- 200,000 a year, two in each robot vacuum cleaner: the last gear of the wheel drive, which turns the axle.
- Datum: the end of the inner axle bush, on the axle's axis.
- Axle: steel, with a 5 mm knurl for this gear.
- Outer bush: its end stands at 5.8 mm. The gear also keeps the axle in place between the two bushes.
- Driving pinion: acetal, 12 teeth, module 0.7, 20°, shift +0.3, 23.1 mm from the axle, with teeth from −0.3 to 5.2 mm. The stage's ratio is 4.5.
- A wheel of the stage before turns at −0.3 mm and below.
- The case wall lies 20.2 mm from the axis.
- Torque: 0.32 N·m continuous, 0.9 N·m at the current limit, at 85 rpm.
- Greased; household dust may get in.

The ratio gives 12 × 4.5 = 54 teeth. With a shift of −0.3 the tip radius is 19.4 mm, which clears the case by 0.8 mm.

At the current limit the teeth carry 900 / 18.9 = 48 N. I make the gear 5.3 mm wide, nearly all the room between the bushes. That spreads the load and leaves 0.5 mm of end play. Nylon is the partner for an acetal pinion, and moulding suits the number.

A solid disc this thick would sink and warp. I recess both sides by 1.6 mm, which leaves a web of 2.1 mm, a rim of about 1.9 mm under the teeth and a 10 mm hub. The hub keeps the full width, because its ends run against the bushes.

The bore is 4.92 mm, pressed on the knurl, with a lead-in at both ends so that the gear can go on either way round.

CAD program (CadQuery, mm):

```python
"""Final gear. The origin is the middle of its inner end, which nominally stands 0.2 mm outward of the inner bush's end, the brief's datum."""

import math
import cadquery as cq

MODULE = 0.7
SHIFT = 0.3
BACKLASH = 0.12
PINION_T = 12
FINAL_T = 54
FINAL_W = 5.3
KNURL_D = 5
KNURL_BITE = 0.08
GEAR_RECESS = 1.6


def polar(r, degrees):
    return r * math.cos(math.radians(degrees)), r * math.sin(math.radians(degrees))


def turned(points):
    """A revolve about z of (radius, z) corners."""
    return cq.Workplane("XZ").polyline(points).close().revolve(360, (0, 0, 0), (0, 1, 0))


def seat(d, mouth, floor, lead=0.3):
    """A bore with a lead-in at its mouth."""
    way = math.copysign(1, floor - mouth)
    return turned([(0, mouth), (d / 2 + lead, mouth), (d / 2, mouth + way * lead), (d / 2, floor), (0, floor)])


def spur(module, teeth, width):
    """Involute teeth of 20 degrees. A pinion has a tooth on x, a wheel a gap, so that trains in a row mesh as they stand."""
    shift, pitch, pressure = SHIFT if teeth == PINION_T else -SHIFT, module * teeth / 2, math.radians(20)
    base, tip, root = pitch * math.cos(pressure), pitch + module * (1 + shift), pitch - module * (1.25 - shift)

    def involute(a):
        return math.tan(a) - a

    def half(r):
        thickness = module * (math.pi / 2 + 2 * shift * math.tan(pressure)) - BACKLASH / 2
        return math.degrees(thickness / (2 * pitch) + involute(pressure) - involute(math.acos(min(base / r, 1))))

    start = max(root, base)
    flank = [(root, half(start)), ((start + tip) / 2, half((start + tip) / 2)), (tip, half(tip))]
    step = 360 / teeth
    first = 0 if teeth == PINION_T else step / 2
    outline = cq.Workplane("XY").moveTo(*polar(root, first - flank[0][1]))
    for k in range(teeth):
        at = first + step * k
        up, down = [polar(r, at - a) for r, a in flank], [polar(r, at + a) for r, a in reversed(flank)]
        outline = outline.threePointArc(*up[1:]).lineTo(*down[0]).threePointArc(*down[1:])
        if k < teeth - 1:
            outline = outline.lineTo(*polar(root, at + step - flank[0][1]))
    return outline.close().extrude(width)


teeth = FINAL_T

gear = spur(MODULE, teeth, FINAL_W)
rim = MODULE * (teeth / 2 - 4.2)
for mouth, floor in ((-1, GEAR_RECESS), (FINAL_W + 1, FINAL_W - GEAR_RECESS)):
    gear = gear.cut(turned([(5, mouth), (rim, mouth), (rim - 0.1, floor), (5.1, floor)]))
for mouth in (0, FINAL_W):
    gear = gear.cut(seat(KNURL_D - KNURL_BITE, mouth, FINAL_W / 2), clean=False)  # pressed on a knurl

result = gear
```
